A junction box has to stand out behind a robot's base, where fitters can reach it, with nothing under it. This part carries it. Lengths run rearward from the front pair of fixing points.

- Support: a level steel and iron surface with M6 threads at 0 and at 203, each pair 66 mm either side of centre. The surface ends at 233.
- Turret: it turns above the front of the surface. Its lowest screw heads pass 44 mm above the surface, and a lug just above the surface comes to within 22 mm of the front pair's line.
- Box: flat floor from 380 to 770, 330 wide, with four 6.6 mm holes on a 190 × 44 rectangle centred at 520. Its screws go in from inside the box.
- Load: 10 kg, centred at 575.
- Weld spatter and dust.
- One for each robot, 600 a year.

The load hangs 342 mm beyond the end of the supporting surface, so stiffness decides the section. A flat strip of the same 3.04 mm sheet, 154 mm wide, would sag about 17 mm under 10 kg. Bent to a hat section 40 mm high, it sags less than 0.1 mm. It can't be made higher: the turret's screw heads pass 4 mm above it.

The top is 90 mm wide and carries the box. Feet of 28 mm on both sides take the M6 screws at ±66 mm, outside the section, where a short key reaches them.

At 652 mm long the beam starts 17 mm ahead of the front screws and ends under the box, past its rear screws.

Four self-clinching M6 nuts sit under the top, so nobody has to hold a nut inside the section. It is laser-cut DC01, bent and powder-coated.

The model, in build123d:

```python
"""Box beam. The solid's x = 0 is the middle of its length, 309 behind the front screws; +x points rearward and +z up.
BEAM_X, BOX_X, PANEL_SCREWS and BEAM_SCREWS count x from the robot's vertical axis, 355 ahead of the front screws."""

import math
from typing import NamedTuple
from build123d import *

CLEAR = {3: 3.4, 4: 4.5, 5: 5.5, 6: 6.6, 8: 9, 10: 11, 12: 13.5, 16: 17.5}
CLINCH = {4: (5.4, 7.9, 2), 6: (8.7, 11, 4)}  # self-clinching nuts: hole, body, height


def grid(x, y, at=(0, 0)):
    return [(at[0] + i * x / 2, at[1] + j * y / 2) for i, j in ((-1, -1), (1, -1), (1, 1), (-1, 1))]


PANEL_SCREWS = [(558, -150), (558, 150)]
BEAM_SCREWS = [(x, y) for x in (355, PANEL_SCREWS[0][0]) for y in (-66, 66)]  # of the beam under the junction box


def outline(points):
    """A face through corners (x, y); a third number rounds the corner, a negative one chamfers it."""
    edges, ends = [], []
    for before, corner, after in zip(points[-1:] + points[:-1], points, points[1:] + points[:1]):
        here, size = Vector(corner[:2]), corner[2] if len(corner) > 2 else 0
        back, on = ((Vector(p[:2]) - here).normalized() for p in (before, after))
        half = math.radians(back.get_angle(on)) / 2
        reach = size / math.tan(half) if size > 0 else -size
        ends.append((here + back * reach, here + on * reach))
        if size > 0:
            edges.append(Edge.make_three_point_arc(ends[-1][0], here + (back + on).normalized() * (size / math.sin(half) - size), ends[-1][1]))
        elif size < 0:
            edges.append(Edge.make_line(*ends[-1]))
    edges += [Edge.make_line(a[1], b[0]) for a, b in zip(ends, ends[1:] + ends[:1]) if (a[1] - b[0]).length > 1e-6]
    shape = Face(Wire(edges))
    return shape if shape.normal_at().Z > 0 else -shape


def box(x0, x1, y0, y1, corner=0):
    return [(x0, y0, corner), (x1, y0, corner), (x1, y1, corner), (x0, y1, corner)]


def disc(radius, x=0, y=0):
    return Pos(x, y) * Face(Wire.make_circle(radius))


class Panel(NamedTuple):
    """A face of a sheet piece: corners anticlockwise, cut holes (x, y, d), windows, flanges, tapped holes (x, y, size) and clinch nuts (x, y, size, 1 on top or -1 below)."""
    corners: list
    holes: list = ()
    windows: list = ()
    flanges: list = ()
    taps: list = ()
    nuts: list = ()

    @property
    def cut_holes(self):
        return [*self.holes, *((x, y, CLINCH[size][0]) for x, y, size, _ in self.nuts)]


class Flange(NamedTuple):
    """A panel bent from the edge a to b, up (90) or down (-90); its x runs from b to a and its y away from the bend."""
    a: tuple
    b: tuple
    angle: float
    panel: Panel


def bend_radius(thick):
    return round(thick * (2 if thick > 6 else 1.25), 1)


def flange_plane(on, flange, thick):
    """The axis of a flange's bend, and the flange's own plane."""
    along = on.from_local_coords(flange.a) - on.from_local_coords(flange.b)
    level = Plane(on.from_local_coords(flange.b), along, on.z_dir)
    axis = Axis(level.origin + on.z_dir * (thick + bend_radius(thick) if flange.angle > 0 else -bend_radius(thick)), along * math.copysign(1, flange.angle))
    turn = lambda v: v.rotate(Axis((0, 0, 0), axis.direction), abs(flange.angle))
    return level, axis, Plane(axis.position + turn(level.origin - axis.position), along, turn(on.z_dir))


def fold(panel, thick, on=Plane.XY):
    """Builds a sheet piece, panel by panel."""
    cuts = [disc(d / 2, x, y) for x, y, d in (*panel.cut_holes, *panel.taps)] + [outline(w) for w in panel.windows]
    extrude(on * Face(outline(panel.corners).outer_wire(), [c.outer_wire() for c in cuts]), thick, dir=on.z_dir)
    for flange in panel.flanges:
        level, axis, bent = flange_plane(on, flange, thick)
        revolve(level.location * Plane.XZ.location * outline(box(0, math.dist(flange.a, flange.b), 0, thick)), axis, abs(flange.angle))
        fold(flange.panel, thick, bent)


def lip(long, high, corner=3, **cuts):
    return Panel([(0, 0), (long, 0), (long, high, corner), (0, high, corner)], **cuts)


SHEET = 3.04


def setback(thick):
    return thick + bend_radius(thick)


def hat(long, wide, high, foot, foot_holes, **top):
    """A hat section along x, by its outer width and height; z = 0 is the underside of its top."""
    y = wide / 2 - setback(SHEET)
    leg = lambda holes: Panel(box(0, long, 0, high - 2 * setback(SHEET)), flanges=[Flange((long, high - 2 * setback(SHEET)), (0, high - 2 * setback(SHEET)), 90, lip(long, foot, 6, holes=holes))])
    across = lambda s: [(long / 2 - s * x, abs(at) - wide / 2 - bend_radius(SHEET), d) for x, at, d in foot_holes if at * s < 0]
    return Panel(box(-long / 2, long / 2, -y, y), flanges=[Flange((-s * long / 2, -s * y), (s * long / 2, -s * y), -90, leg(across(s))) for s in (-1, 1)], **top)


BEAM_X, BEAM_WIDE, BEAM_HIGH = (338, 990), 90, 40  # the beam that carries the junction box
BEAM_MIDDLE = sum(BEAM_X) / 2
BOX_X = (735, 1125)
BOX_MIDDLE = sum(BOX_X) / 2
BOX_SCREWS = grid(190, 44, (-55, 0))
BOX_BEAM = hat(BEAM_X[1] - BEAM_X[0], BEAM_WIDE, BEAM_HIGH, 28, [(x - BEAM_MIDDLE, y, CLEAR[6]) for x, y in BEAM_SCREWS], nuts=[(BOX_MIDDLE + x - BEAM_MIDDLE, y, 6, -1) for x, y in BOX_SCREWS])
panel = BOX_BEAM
thick = SHEET

with BuildPart() as p:
    fold(panel, thick)

result = p.part
```
